A toy quadcopter holds its height by a pressure sensor on its circuit board. Gusts from the propellers and light falling on the sensor disturb the reading, so it needs a cover that still lets slow changes of pressure through.

- Sensor: 2 × 2.5 mm in plan and 0.95 mm high, with its port in the top.
- The board round it is flat and free for 3 mm beyond the ends of the sensor's 2.5 mm length.
- Nothing may seal the port, and no glue may get near it.
- The cover must not load the sensor noticeably, and must stay on in a 1 m fall.
- One is needed per aircraft: 200,000 a year.

Open-cell foam breaks up gusts and shades the sensor, yet air seeps through it, so the reading still follows height. It is left bare, because a skin or a film of adhesive over the port would seal it.

The piece is an arch, die-cut from 4 mm sheet and stood on its edge over the sensor. It is 7 mm long and 4 mm high. The opening is 3 mm wide, which leaves 0.25 mm at each end of the sensor, and the two feet are 2 mm long. Only the feet are glued, so the adhesive stays off the port.

The opening is 0.7 mm high and the sensor 0.95 mm. The foam therefore lies on the port with 0.25 mm of squeeze, too little to load it, and no draught can pass between them. The 4 mm thickness covers the 2 mm wide sensor with 1 mm to spare on each side.

The part in CadQuery (millimetres):

```python
"""Barometer foam. An arch of bare open-cell foam. It stands on its edge over the sensor, and only its two feet are glued."""

import cadquery as cq

FOAM, FOAM_ARCH = (7, 4, 4), (3, 0.7)  # length, height and thickness; the arch is lower than the sensor, so that the foam lies on its port

length, height, thickness = FOAM
arch = (
    cq.Workplane("XY")
    .box(FOAM_ARCH[0], 2 * FOAM_ARCH[1], thickness, centered=(True, True, False))
    .edges("|Z")
    .fillet(0.5)
)
foam = (
    cq.Workplane("XY")
    .box(length, height, thickness, centered=(True, False, False))
    .edges("|Z and >Y")
    .fillet(1)
    .cut(arch)
)

result = foam
```
